- Left hand, as seen from the front, of a friendly-looking robot that holds out photo prints to guests. It is the robot's own right hand.
- A 150 x 100 mm print, 4 g, lies across the thumbs and forefingers of two hands; allow 20 g on this one. The hand needs no motion of its own.
- Datum: the wrist face, fingers pointing away from it, palm toward the robot's middle, thumb forward.
- Forearm end: 31 x 24 mm, with a central pin 6 mm across and 2.5 mm long. Two 3.4 mm holes lie 7.5 mm either side of it along the 31 mm side, which runs from palm to back, through a 5 mm wall.
- The wrist is 280 mm from the shoulder, and the fingertips must be at least 350 mm from it. Weight here loads the shoulder servo most.
- Guests touch it, so no sharp edges.
- Ten a year, used indoors.

Since nothing has to move, palm, four fingers and thumb are one rigid PLA print. Free curves like these cost nothing extra on a printer, while a mould for ten a year would.

It reaches 109 mm from the wrist, so the fingertips are 389 mm from the shoulder. The fingers are about 9 to 12 mm thick with round tips, and the thumb is 21 mm at its root. They stand open, which gives the print a thumb and a forefinger to lie on.

Weight matters: an estimated 40 g centred 335 mm from the shoulder asks 0.13 N m there. The print is therefore light inside, four walls and 10% infill.

The 29 x 22 mm cuff is flat, and the hand prints standing on it, with supports. A 6.6 mm hole fits over the forearm's pin, and two 4 mm holes, 6.4 mm deep, take M3 inserts, so the hand can be changed.

Guests touch the hand, so the cuff's edge on the finger side, which stands about 1 mm proud of the palm, is rounded to 0.5 mm. The fingers have plain sides: dents to mark their bones would leave sharp rims about 0.9 mm deep, and the fingers are already a little slimmer between the joints. The crease round the thumb's knuckle has blunt rims, of about 115 degrees. The right hand's designer is asked to round the cuff's edge and leave such dents out too, so that the two hands match.

CAD program (FreeCAD, mm):

```python
"""Left hand."""

import math
import FreeCAD as App
import Part
from FreeCAD import Vector

INSERT_D, INSERT_L = 4, 5
FIT = 0.3
WRIST_SCREW_X, WRIST_PILOT_D, WRIST_PILOT_L = 7.5, 6, 2.5
CUFF_W, CUFF_D, CUFF_T, CUFF_R = 29, 22, 3, 6
PALM_ROWS = [(-2, -13.5, 13.5, -10, 10), (-9, -13, 12, -11.5, 11.5), (-19, -14, 9.5, -16, 16), (-31, -13.5, 7.5, -20.5, 20), (-44, -10.5, 6, -23, 22),
             (-54, -10.5, 4.5, -24, 22.5), (-60, -10.5, 3, -23, 21.5), (-63, -8.5, 0.5, -20, 19)]
FINGERS = [[(-3, -16, -46, 5.4), (-4.5, -17.5, -58, 6.2), (-9.5, -18.5, -76, 5.7), (-15.5, -19, -88, 5.4), (-22.5, -19, -96, 5.3)],
           [(-2, -5.5, -46, 5.4), (-3, -5.8, -59, 6.2), (-7.5, -6, -80, 5.7), (-14, -6.5, -94, 5.4), (-21.5, -6.5, -104, 5.3)],
           [(-2, 5, -46, 5.4), (-3, 5.6, -58, 6), (-7.5, 6, -78, 5.5), (-13.5, 6, -91, 5.2), (-20.5, 6, -101, 5.1)],
           [(-3, 15, -44, 5), (-4, 16.5, -55, 5.6), (-8, 17.5, -70, 5), (-12.5, 17.5, -80, 4.7), (-17.5, 17.5, -87, 4.6)]]
THUMB = [(-2, -1, -11, 7), (-9, -13, -18, 10.5), (-17.5, -25, -30, 7.8), (-25, -31, -43, 6.5), (-30, -34, -51, 6.4)]
THUMB_CREASE_R, THUMB_CREASE_DEEP = 0.9, 0.5


def section(z, x0, x1, y0, y1, r):
    c = r * (1 - math.sqrt(0.5))
    points = [Vector(x, y, z) for x, y in (
        (x0 + r, y0), (x1 - r, y0), (x1 - c, y0 + c),
        (x1, y0 + r), (x1, y1 - r), (x1 - c, y1 - c),
        (x1 - r, y1), (x0 + r, y1), (x0 + c, y1 - c),
        (x0, y1 - r), (x0, y0 + r), (x0 + c, y0 + c))]
    edges = []
    for i in range(0, 12, 3):
        start, end, middle, following = points[i], points[i + 1], points[i + 2], points[(i + 3) % 12]
        edges.append(Part.LineSegment(start, end).toShape())
        edges.append(Part.Arc(end, middle, following).toShape())
    return Part.Wire(edges)


WRIST_SCREWS = [(-WRIST_SCREW_X, 0), (WRIST_SCREW_X, 0)]


def ring(at, way, r):
    x_dir = way.cross(Vector(0, 1, 0))
    wire = Part.Wire([Part.makeCircle(r)])
    wire.Placement = App.Placement(at, App.Rotation(x_dir, way.cross(x_dir), way, "ZXY"))
    return wire


def digit(joints):
    """A finger lofted through its joints, a little slimmer between them, with a round tip."""
    path = Part.BSplineCurve()
    path.interpolate([Vector(*j[:3]) for j in joints])
    length = path.length()
    stops = [path.length(path.FirstParameter, path.parameter(Vector(*j[:3]))) / length for j in joints[1:-1]]
    stops = list(zip([0, *stops, 1], (j[3] for j in joints)))
    waists = [((a + b) / 2, 0.47 * (p + q)) for (a, p), (b, q) in zip(stops, stops[1:])]
    rings = []
    for t, r in sorted(stops + waists):
        at, way = path.getD1(path.parameterAtDistance(t * length, path.FirstParameter))
        rings.append((at, way.normalize(), r))
    tip, way, r = rings[-1]
    rings += [(tip + way * (r * math.sin(a)), way, r * math.cos(a)) for a in map(math.radians, (30, 55, 75))]
    return Part.makeLoft([ring(*each) for each in rings], True, False, False, 8)


def hand():
    """Rigid and open, the palm toward -x and the thumb toward -y; the wrist's face is z = 0. It is mirrored below, which turns the palm toward +x."""
    palm = Part.makeLoft([section(z, x0, x1, y0, y1, 0.42 * min(x1 - x0, y1 - y0)) for z, x0, x1, y0, y1 in PALM_ROWS], True, False, False, 8)
    outline = section(-CUFF_T, -CUFF_W / 2, CUFF_W / 2, -CUFF_D / 2, CUFF_D / 2, CUFF_R)
    part = Part.Face(outline).extrude(Vector(0, 0, CUFF_T))
    part = part.makeChamfer(0.6, [e for e in part.Edges if e.CenterOfMass.z > -0.01])
    part = part.makeFillet(0.5, [e for e in part.Edges if e.CenterOfMass.z < -CUFF_T + 0.01])  # stands proud of the palm, where guests touch it
    part = part.fuse(palm)
    for joints in (*FINGERS, THUMB):
        part = part.fuse(digit(joints))
    # a crease round the thumb's knuckle
    before, knuckle, after = (Vector(*joint[:3]) for joint in THUMB[1:4])
    part = part.cut(Part.makeTorus(THUMB[2][3] + THUMB_CREASE_R - THUMB_CREASE_DEEP, THUMB_CREASE_R, knuckle, after - before))
    down = Vector(0, 0, -1)
    part = part.cut(Part.makeCylinder(WRIST_PILOT_D / 2 + FIT, WRIST_PILOT_L + 0.5, Vector(0, 0, 0), down))
    for x, y in WRIST_SCREWS:
        part = part.cut(Part.makeCylinder(INSERT_D / 2, INSERT_L + 1.4, Vector(x, y, 0), down))
    return part


piece = hand()

result = piece.mirror(Vector(0, 0, 0), Vector(1, 0, 0))
Part.show(result)
```
